The fixed foot of a floor-standing industrial robot, 200 a year. Heights are from the floor; the robot faces front.

- Carries the turning reducer at 226 mm: 430 mm spigot, 90 deep; 486 mm flange; 24 M12 on a 462 mm circle.
- Eight M20 anchors, in pairs 110 mm apart across the diagonals, 485 mm from the axis.
- Loads: 20 kN·m tilting, 12 kN·m twisting.
- At the front it stops the turret: pads 64 x 32 mm, centred at radius 344 and height 220, strike flat 32 mm either side of the centreline with up to 140 kN.
- Above 200 mm, all beyond radius 310 is swept, except at the stop; the turret's flange passes at 242.
- A 75 mm cable tube turns on the axis, ending at 108, in a 95 x 10 mm lip seal that keeps the reducer's grease in. A fixed bell mouth keeps the cables off the tube's end: its 2 mm flange lies under the seal, and its neck, 82.6 mm across, hangs through the seat's bottom down to 90.
- A 280 x 190 mm connector panel closes the rear, 390 mm from the axis.
- Fork-lift tines, 150 x 60 mm, lift it.
- Footprint within 1,000 mm square.

The base must be stiff, hollow for the cables and hold grease, so I cast it in iron in sand and mill the seats. A drum with 11 mm walls tapers from 328 to 304 mm radius and runs into four diagonal feet. With the arm over a foot, the most loaded anchor sees 20 × 10⁶ × 488 ÷ 953,000 = 10 kN, and each has 53 mm of iron under its head.

A 10 mm floor under the reducer forms the grease sump, with the seal's seat in its middle and a drain through the drum. Below it the base is open for cables.

The stop lug is 64 mm wide under the outer 50 mm of the pads and flares to 150 at its root, so a pad's inner edge touches first and gives way. Two ribs inside carry its flanks on to the sump. I estimate 160 MPa at the root in a full-speed overrun, still to be tested.

The fork openings are cast through, 174 x 76 mm, with walls up to 20 mm thick above and below outside the drum. Under the drum's rim a core hollows the iron above them and leaves a 14 mm roof. At the core's ends it stays solid, up to 53 mm high and about 40 mm across, and the foundry must watch these four spots for shrinkage. The connector box's top stays at 198 mm, under the swept space.

The model, in CadQuery:

```python
"""Base."""

import math
import cadquery as cq

STOCK = 4  # on machined faces of castings
ROOT = 6  # fillet at the foot of cast ribs and bosses
LEAD = 1  # lead-in chamfer of seats and spigots
DRAFT = 1.5  # degrees, on the walls that a pattern forms
TOOLING_HOLE = 9  # holds a casting on the machine's fixture
PORT_THREAD = (10, 1)  # of the screw plugs
DOWEL = 10
METRIC = {4: (0.7, 3.3, 4.5), 6: (1, 5, 6.6), 8: (1.25, 6.8, 9), 12: (1.75, 10.2, 13.5), 20: (2.5, 17.5, 22)}
PITCH, TAP_DRILL, CLEAR = ({d: row[k] for d, row in METRIC.items()} for k in range(3))


def polar(r, angle):
    return r * math.cos(math.radians(angle)), r * math.sin(math.radians(angle))


def ring(circle, count, start=0):
    return tuple(polar(circle / 2, start + 360 * k / count) for k in range(count))


def groups(circle, middles, count, step):
    """Holes on a circle, in groups about the middle angles."""
    return tuple(polar(circle / 2, middle + (k - (count - 1) / 2) * step) for middle in middles for k in range(count))


A1_SPIGOT, A1_CASE_SCREW, A1_CASE_HOLES = 430, 12, ring(462, 24, 7.5)  # RV-500CA frame
BASE_HEIGHT, BASE_FOOT_R, BASE_TOP_R, BASE_WALL, BASE_LIFT = 226, 328, 304, 11, 8
FOOT_REACH, FOOT_WIDTH, FOOT_TIP, FOOT_ROOT = 548, 220, 55, 86
FOOT_ANGLES = (45, 135, 225, 315)
ANCHORS, FOOT_PIN = ((485, -55), (485, 55)), ((505, 0),)  # in each foot; two feet are pinned to the floor plate
FORK_POCKET = (250, 424, 94, 170)  # clear opening: x from, x to, z from, z to
FORK_POCKET_LENGTH, FORK_POCKET_WALL = 230, 20
SUMP_FLOOR, SUMP_UNDERSIDE = 132, 122  # under the A1 reducer
BOX_WIDTH, BOX_HEIGHT, BOX_BACK, BOX_RIM = 280, 190, 390, 18  # connector box
A1_STOP_R = 344
A1_LUG = 64
A1_LUG_Z = (136, 236)
A1_LUG_FOOT, A1_LUG_FLARE = 150, 24  # width of its root on the drum, and radius of the flare to it
A1_BUFFER = (64, 32, 50)
ZERO_PIN_AT = ((-289, 0),)  # A1 is at zero when a pin drops through the turret's flange into the base
TUBE_D = 75
TUBE_SEAL = (95, 10)


def right(x, y=0, z=0):
    return cq.Plane((x, y, z), (0, 1, 0), (1, 0, 0))


def front(y, x=0, z=0):
    return cq.Plane((x, y, z), (1, 0, 0), (0, -1, 0))


def back(y, x=0, z=0):
    return cq.Plane((x, y, z), (1, 0, 0), (0, 1, 0))


def up(z, x=0, y=0):
    return cq.Plane((x, y, z), (1, 0, 0), (0, 0, 1))


def down(z, x=0, y=0):
    return cq.Plane((x, y, z), (1, 0, 0), (0, 0, -1))


def outline(plane, *corners):
    """A closed wire on a plane, through corners (u, v) or (u, v, radius)."""
    points = [cq.Vector(c[0], c[1]) for c in corners]
    work, pen = cq.Workplane(plane), None
    for k, (corner, p) in enumerate(zip(corners, points)):
        a, b = (points[k - 1] - p).normalized(), (points[(k + 1) % len(points)] - p).normalized()
        half, r = a.getAngle(b) / 2, corner[2] if len(corner) == 3 else 0
        start = p + a * (r / math.tan(half)) if r else p
        if pen is None:
            work = work.moveTo(start.x, start.y)
        elif (start - pen).Length > 1e-6:
            work = work.lineTo(start.x, start.y)
        pen = start
        if r:
            middle = p + (a + b).normalized() * (r / math.sin(half) - r)
            pen = p + b * (r / math.tan(half))
            work = work.threePointArc((middle.x, middle.y), (pen.x, pen.y))
    return work.close()


def oblong(plane, u0, u1, v0, v1, r=0):
    return outline(plane, (u0, v0, r), (u1, v0, r), (u1, v1, r), (u0, v1, r))


def centred(plane, width, height, r=0):
    return oblong(plane, -width / 2, width / 2, -height / 2, height / 2, r)


def spin(*profile):
    """Revolves corners (radius, height) about the Z axis."""
    return outline("XZ", *profile).revolve(360, (0, 0, 0), (0, 1, 0))


def blend(casting, feature, radius=ROOT):
    """Joins a feature to a casting and rounds the inside corners where they meet."""
    joined = casting.union(feature)
    body = joined.val()
    old_edges = cq.Compound.makeCompound(casting.edges().vals() + feature.edges().vals())

    def hollow(edge):
        middle = edge.positionAt(0.5)
        sides = [face.normalAt(middle) for face in edge.ancestors(body, "Face").Faces()]
        return (len(sides) == 2 and sides[0].dot(sides[1]) < 0.98
                and body.isInside(middle + (sides[0] - sides[1]).normalized() * 0.3)
                and cq.Vertex.makeVertex(*middle.toTuple()).distance(old_edges) > 1e-3)

    return joined.edges().filter(hollow).fillet(radius)


def in_feet(places, angles=FOOT_ANGLES):
    """Places in a foot, repeated in the feet at these angles."""
    return [polar(math.hypot(u, v), angle + math.degrees(math.atan2(v, u))) for angle in angles for u, v in places]


def drilling(casting, plane, places):
    """Points on a plane, from which holes go into a casting."""
    return casting.copyWorkplane(cq.Workplane(plane)).pushPoints(places)


def tapped(casting, plane, places, d, grip):
    """Threads for screws that reach grip deep."""
    thread = math.ceil(grip + 1.5 * PITCH[d])
    return drilling(casting, plane, places).cboreHole(TAP_DRILL[d], d, thread, math.ceil(thread + 2 * PITCH[d]))


CENTRE = ((0, 0),)
A1_CASE = up(BASE_HEIGHT)
BOX_FACE = back(BOX_BACK, 0, BASE_LIFT + BOX_HEIGHT / 2)
BOX_HOLES = tuple((u * (BOX_WIDTH - BOX_RIM) / 2, v * (BOX_HEIGHT - BOX_RIM) / 2) for u in (-0.9, 0, 0.9) for v in (-1, 1))
BONDING_FACE = right(A1_LUG / 2, -A1_STOP_R, 168)
EARTH_BOSS = back(246, 85, 150)  # faces the connector box's mouth
TRAY_HOLES = groups(2 * BASE_FOOT_R - BASE_WALL - 1, (0, 90, 180, 270), 2, 26)
SEAL_SEAT_Z = SUMP_FLOOR - 12
A1_DRAIN = cq.Plane((*polar(320, 123), SUMP_FLOOR + 14), (0, 0, 1), (*polar(1, 123), 0))

x0, x1, z0, z1 = FORK_POCKET
top, wall = BASE_HEIGHT - 3, FORK_POCKET_WALL

# room inside the casting, open to the floor
room = spin((0, -10), (BASE_FOOT_R - BASE_WALL + 2, -10), (BASE_TOP_R - BASE_WALL, top - 12, 8), (250, top - 12, 6), (246, top - 36, 6),
            (230, top - 44, 6), (230, SUMP_UNDERSIDE, 10), (62, SUMP_UNDERSIDE), (56, SUMP_UNDERSIDE - 9), (0, SUMP_UNDERSIDE - 9))
for side in (-1, 1):
    flank = [(side * x1, 400), (side * (x0 - BASE_WALL), 400), (side * (x0 - BASE_WALL), 120), (side * 222, 100)]
    room = room.cut(outline(up(z0 - BASE_WALL), *flank, *[(x, -y) for x, y in flank[::-1]]).extrude(top))
room = room.union(centred(back(BOX_BACK + 1, 0, BASE_LIFT + BOX_HEIGHT / 2), BOX_WIDTH - 2 * BOX_RIM, BOX_HEIGHT - 2 * BOX_RIM, 12).extrude(-135))
# two ribs carry the stop lug's flanks on to the sump, and its root is cored out between them
room = (
    room
    .cut(outline(front(-220), (-42, A1_LUG_Z[0]), (42, A1_LUG_Z[0]), (56, top - 42), (100, top), (-100, top), (-56, top - 42)).extrude(100))
    .union(outline(up(A1_LUG_Z[0]), (-24, -246, 8), (-9, -301, 8), (9, -301, 8), (24, -246, 8)).extrude(72))
    .cut(cq.Workplane(EARTH_BOSS).circle(12).extrude(-45))
    .cut(cq.Workplane(A1_DRAIN).circle(20).extrude(-100))
)

foot = (
    oblong(up(-STOCK), 270, FOOT_REACH + 1, -FOOT_WIDTH / 2 - 1, FOOT_WIDTH / 2 + 1, 35)
    .extrude(FOOT_ROOT + 2 * STOCK, taper=DRAFT)
    .intersect(outline(front(200), (260, -10), (560, -10), (560, FOOT_TIP), (480, FOOT_TIP, 100), (260, FOOT_ROOT + 1)).extrude(400))
)
foot = foot.edges().filter(lambda edge: edge.BoundingBox().zmin > 0 and edge.Length() < FOOT_WIDTH - 20).fillet(ROOT)
for side in (-1, 1):  # lightening pockets
    foot = (
        foot
        .cut(oblong(up(-STOCK), 328, 452, side * 6, side * (FOOT_WIDTH / 2 - BASE_WALL), 12).extrude(52).faces(">Z").edges().fillet(6))
        .cut(oblong(up(-STOCK), 330, 392, side * 8, side * (FOOT_WIDTH / 2 - BASE_WALL - 2), 12).extrude(61).faces(">Z").edges().fillet(6))
    )
foot = (
    foot
    .cut(outline(up(-STOCK), (463, -30, 8), (512, -30, 8), (512, -96, 8), (537, -96, 16), (537, 96, 16), (512, 96, 8), (512, 30, 8), (463, 30, 8))
         .extrude(47).faces(">Z").edges().fillet(5))
    .union(cq.Workplane(up(-STOCK)).pushPoints(FOOT_PIN).circle(17).extrude(50))
)
gusset = outline(front(9), (300, 70), (430, 58), (340, 105, 120), (300, 185)).extrude(18)
foot = blend(foot, gusset)

# from the drum onto the fork pockets' roofs
haunches = (
    spin((BASE_TOP_R - 4, z1 + wall - 2), (BASE_TOP_R + 34, z1 + wall - 2), (BASE_TOP_R + 6, z1 + wall + 3, 22), (BASE_TOP_R - 1, top - 10))
    .intersect(centred(up(z1), 2 * x1, FORK_POCKET_LENGTH).extrude(top))
)

base = spin((0, BASE_LIFT), (BASE_FOOT_R, BASE_LIFT), (BASE_TOP_R, top, 12), (252, top), (250, BASE_HEIGHT + STOCK), (0, BASE_HEIGHT + STOCK))
feet = foot.rotate((0, 0, 0), (0, 0, 1), FOOT_ANGLES[0])
for angle in FOOT_ANGLES[1:]:
    feet = feet.union(foot.rotate((0, 0, 0), (0, 0, 1), angle))
base = blend(base, feet)
base = (
    base
    .union(oblong(front(FORK_POCKET_LENGTH / 2), -x1 - wall, x1 + wall, z0 - wall, z1 + wall, 8).extrude(FORK_POCKET_LENGTH))
    .union(haunches)
    .union(centred(BOX_FACE, BOX_WIDTH, BOX_HEIGHT, 10).extrude(-130))
)

# lug of the A1 stop
tip = -A1_STOP_R - A1_BUFFER[0] / 2
lug = outline(right(-A1_LUG / 2), (-264, A1_LUG_Z[0]), (tip, A1_LUG_Z[0], 14), (tip, A1_LUG_Z[1], 3), (-264, A1_LUG_Z[1], 6)).extrude(A1_LUG)
base = blend(base, lug, 3)
flare = [(A1_LUG / 2, -A1_STOP_R), (A1_LUG / 2, -BASE_TOP_R - 2, A1_LUG_FLARE), (A1_LUG_FOOT / 2, 12 - BASE_TOP_R, 10), (A1_LUG_FOOT / 2, -258, 10)]
base = (
    base
    .union(outline(up(A1_LUG_Z[0]), *flare, *[(-u, *rest) for u, *rest in flare[::-1]]).extrude(A1_LUG_Z[1] - A1_LUG_Z[0]))
    .union(cq.Workplane(A1_DRAIN).circle(18).extrude(-20))
    .cut(room)
    .cut(cq.Workplane(A1_DRAIN).workplane(offset=-16).circle(9).extrude(-95))  # way from the sump to its drain plug
)
for side in (-1, 1):  # ways for a fork-lift's tines
    base = (
        base
        .cut(oblong(front(400), side * x0, side * x1, z0, z1, 6).extrude(800))
        .cut(oblong(front(FORK_POCKET_LENGTH / 2 - 25), side * (x0 - 14), side * (x1 + 8), z0, z1 + 8, 8)
             .extrude(FORK_POCKET_LENGTH - 50))  # relieved behind the mouths
        .cut(outline(up(z1), (side * 256, -118, 4), (side * 280, -70, 40), (side * 292, 0, 200), (side * 280, 70, 40), (side * 256, 118, 4))
             .extrude(top - 14 - z1))
    )
# grease sump
base = base.cut(spin((0, SUMP_FLOOR + 1 + STOCK), (54, SUMP_FLOOR + 1 + STOCK), (56, SUMP_FLOOR), (220, SUMP_FLOOR, 4),
                     (220, BASE_HEIGHT - 21), (0, BASE_HEIGHT - 21)))

# tooling holes, sunk from below
tooling = (
    cq.Workplane("XZ", origin=(FOOT_PIN[0][0], 0, 0))
    .polyline([(0, -STOCK), (11, -STOCK), (11, 12 - STOCK), (TOOLING_HOLE / 2, 12 - STOCK + 0.3 * (22 - TOOLING_HOLE)),
               (TOOLING_HOLE / 2, FOOT_TIP + 5), (0, FOOT_TIP + 5)])
    .close()
    .revolve(360, (0, 0, 0), (0, 1, 0))
)
for angle in FOOT_ANGLES:
    base = base.cut(tooling.rotate((0, 0, 0), (0, 0, 1), angle))

# faces of the feet
base = base.cut(cq.Workplane("XY").rect(1200, 1200).extrude(-STOCK - 1))

# A1 case face and seat
r = A1_SPIGOT / 2
base = base.cut(spin((0, BASE_HEIGHT + STOCK + 1), (256, BASE_HEIGHT + STOCK + 1), (256, BASE_HEIGHT), (r + LEAD, BASE_HEIGHT),
                     (r, BASE_HEIGHT - LEAD), (r, BASE_HEIGHT - 22), (0, BASE_HEIGHT - 22)))

# seal boss, tube seal seat and tube bore
r, boss = TUBE_SEAL[0] / 2, SUMP_FLOOR + 1
base = base.cut(spin((0, boss + STOCK + 1), (60, boss + STOCK + 1), (60, boss), (r + LEAD, boss), (r, boss - LEAD), (r, SEAL_SEAT_Z),
                     (TUBE_D / 2 + 4, SEAL_SEAT_Z), (TUBE_D / 2 + 4, SEAL_SEAT_Z - 8), (0, SEAL_SEAT_Z - 8)))

base = tapped(base, A1_CASE, A1_CASE_HOLES, A1_CASE_SCREW, 21)  # A1 case screws
base = drilling(base, up(FOOT_TIP + 6), in_feet(ANCHORS)).cboreHole(CLEAR[20], 42, 8, FOOT_TIP + 6)  # anchor holes
base = tapped(base, BOX_FACE, BOX_HOLES, 6, 9)  # connector plate screws
base = drilling(base, up(FOOT_TIP + 1), in_feet(FOOT_PIN, FOOT_ANGLES[:2])).hole(16, FOOT_TIP + 1)  # floor pin holes
base = drilling(base, up(BASE_HEIGHT - 3), ZERO_PIN_AT).hole(DOWEL, 7)  # A1 zero pin hole
base = tapped(base, BONDING_FACE, CENTRE, 8, 16)  # bonding screw
base = tapped(base, down(BASE_LIFT), TRAY_HOLES, 4, 8)  # tray screws
base = tapped(base, EARTH_BOSS, CENTRE, 6, 11)  # earth screw
base = drilling(base, A1_DRAIN, CENTRE).hole(PORT_THREAD[0], 16)  # grease port, for a taper plug of DIN 906

result = base
```
